- Plain bearing between a swinging arm and a fixed spindle.
- Datum: pivot axis, z = 0 at the end face of the arm's hub.
- Hub: 27 mm bore, 36.3 mm deep below z = 0; outside diameter 32.2 at the end face, widening to 33.4 at the foot. A notch in its end face, 4.3 mm wide and 3 mm deep, lies on the loaded side.
- Spindle: machined aluminium, 24 mm diameter; a shoulder at z +1.7 with a 1.5 mm root radius. The arm may touch the shoulder only if it is pushed that way.
- Load: up to 1.9 kN, always toward the notch's side; 36° swing, mostly small strokes.
- The arm's tilt in its play should stay below 0.3°.
- Damp, salt, -40 to 100 °C, never greased.
- Quantity: 100,000 a year.

Small dry strokes under steady load suit a moulded PA6 sleeve. At 36 mm long it carries 1,900 / (24 × 36) = 2.2 MPa. Its 0.15 mm of play allows 0.15 / 36, or 0.24°, of tilt.

Nylon swells in damp, and a closed sleeve would grip the spindle. This one is slit 1.5 mm wide, so it takes the size of the hub and has room to grow. A key, 4 by 2.5 mm, sits in the hub's notch and keeps the slit opposite, on the unloaded side.

The 1.5 mm flange leaves 0.2 mm to the shoulder, so it is a stop and not a running face. The bore is rounded where it meets the flange, to clear the spindle's root radius. The wall is 1.4 mm, close to the flange's thickness, for even cooling. The bore is straight; the slit lets the sleeve spring off its core.

The part in OpenSCAD (millimetres):

```openscad
/* Pivot bushing. The flange stands on z = 0; the sleeve and the key hang below it. It is slit, so that it takes the size of the hub and has room to swell. */

$fn = 96;

SPINDLE_D = 24;
SPINDLE_ROOT = 1.5;
HUB_BORE = 27;
BUSH_PLAY = 0.15;
BUSH_L = 36;
BUSH_SLIT = 1.5;
BUSH_FLANGE_D = 32;
BUSH_FLANGE_T = 1.5;
KEY_W = 4;
KEY_H = 2.5;

eps = 0.01;

module sleeve() {
    translate([0, 0, -BUSH_L])
        cylinder(d = HUB_BORE, h = BUSH_L + eps);
}

module key() {
    translate([0, -KEY_W / 2, -KEY_H])
        cube([BUSH_FLANGE_D / 2 - 0.5, KEY_W, KEY_H + eps]);
}

module slit() {
    translate([-BUSH_FLANGE_D, -BUSH_SLIT / 2, -BUSH_L - eps])
        cube([BUSH_FLANGE_D, BUSH_SLIT, 2 * BUSH_L]);
}

// Spindle bore, its mouth rounded for the root of the spindle
module bore() {
    r = (SPINDLE_D + BUSH_PLAY) / 2;
    steps = $fn / 4;
    rotate_extrude()
        polygon(concat(
            [[0, -BUSH_L - eps], [r, -BUSH_L - eps]],
            [for (i = [0 : steps])
                let (a = 180 - 90 * i / steps)
                [r + SPINDLE_ROOT * (1 + cos(a)),
                 BUSH_FLANGE_T - SPINDLE_ROOT * (1 - sin(a))]],
            [[r + SPINDLE_ROOT, BUSH_FLANGE_T + eps], [0, BUSH_FLANGE_T + eps]]
        ));
}

module bushing() {
    difference() {
        union() {
            cylinder(d = BUSH_FLANGE_D, h = BUSH_FLANGE_T);
            sleeve();
            key();
        }
        bore();
        slit();
    }
}

bushing();
```
